The last compound gear of a servo needs its wheel, 4,000 a year. It takes 0.15 N m when the servo stalls, and turns slowly in grease.

Drive comes from a nine-tooth pinion: module 0.3, 25 degree pressure angle, shift +0.3, thinned by 0.01 mm, at 4.5 mm centres. The reduction is 7:3. Backlash here shows at the control surface, so keep it to 0.015 mm.

The wheel is pressed onto a ten-tooth hub with the same tooth form and thinning, turned down to 3.01 mm. The hub's length will suit your face.

From the wheel's lower face, the neighbouring wheels lie at -0.15 mm and 1.25 mm. A shaft's surface is 3.45 mm from the axis.

The load comes first: 150/3.15 = 48 N at the pitch circle, on teeth of module 0.3. I use all the height that the neighbours allow. A face of 1.1 mm keeps 0.15 mm clear on both sides and brings the load down to 48/1.1 = 44 N for each millimetre.

That still calls for hard flanks over a tough core, so the wheel is 16MnCr5, hobbed and case-hardened. At this thickness a 0.1 mm case leaves plenty of core.

It has 21 teeth with a shift of -0.3 and is 6.7 mm across, which passes the shaft by 0.1 mm. The teeth are thinned by only 0.005 mm to hold the backlash.

The broached hole follows the hub's ten teeth, cut off at 3.00 mm. It is 0.01 mm tight on the diameter and 0.006 mm on the flanks, so the torque goes through teeth and the wheel sits without rocking.

CAD program (CadQuery, mm):

```python
"""Sixth wheel."""

from math import acos, cos, pi, radians, sin, tan
import cadquery as cq

MODULE, PRESSURE_ANGLE, DEDENDUM, SHIFT = 0.3, 25, 1.25, 0.3
# teeth, shift, outside, backlash; the quick stages get the most backlash, since little of it reaches the output
WHEEL = (21, -SHIFT, 6.7, 0.005)
LAST_PINION = (10, SHIFT, 3.7, 0.01)
SIXTH_FACE = 1.1
FLANK_PRESS = 0.006


def pitch_d(teeth):
    return MODULE * teeth


def polar(radius, angle):
    return radius * cos(angle), radius * sin(angle)


def toothed(gear, driven=False):
    """Involute outline with rounded roots. A pinion has a tooth on +X, a driven wheel a gap on -X."""
    teeth, shift, outside, backlash = gear
    alpha, pitch = radians(PRESSURE_ANGLE), 2 * pi / teeth
    base, tip = pitch_d(teeth) / 2 * cos(alpha), outside / 2
    root = MODULE * (teeth / 2 - DEDENDUM + shift)
    half = (pi / 2 + 2 * shift * tan(alpha) - backlash / MODULE) / teeth + tan(alpha) - alpha
    radii = [base + (tip - base) * (k / 4) ** 2 for k in range(5)]
    flank = [(r, half - tan(acos(base / r)) + acos(base / r)) for r in radii]
    foot, land = flank[0][1], flank[-1][1]
    first = pi + pitch / 2 if driven else 0
    outline = cq.Workplane("XY").moveTo(*polar(base, first - foot))
    for a in (first + k * pitch for k in range(teeth)):
        outline = (
            outline
            .spline([polar(r, a - t) for r, t in flank[1:]], includeCurrent=True)
            .threePointArc(polar(tip, a), polar(tip, a + land))
            .spline([polar(r, a + t) for r, t in flank[-2::-1]], includeCurrent=True)
            .threePointArc(polar(root, a + pitch / 2), polar(base, a + pitch - foot))
        )
    return outline.close()


def hub_hole(pinion, depth):
    """The outline of a pinion's teeth, cut down to their pitch circle; it is tight on their flanks too, so that the wheel cannot rock."""
    teeth, shift, outside, backlash = pinion
    outline = toothed((teeth, shift, outside, backlash + FLANK_PRESS))
    pitch_circle = cq.Workplane("XY").circle(pitch_d(teeth) / 2)
    return outline.extrude(depth).intersect(pitch_circle.extrude(depth))


result = (
    toothed(WHEEL, driven=True)
    .extrude(SIXTH_FACE)
    .cut(hub_hole(LAST_PINION, SIXTH_FACE))
)
```
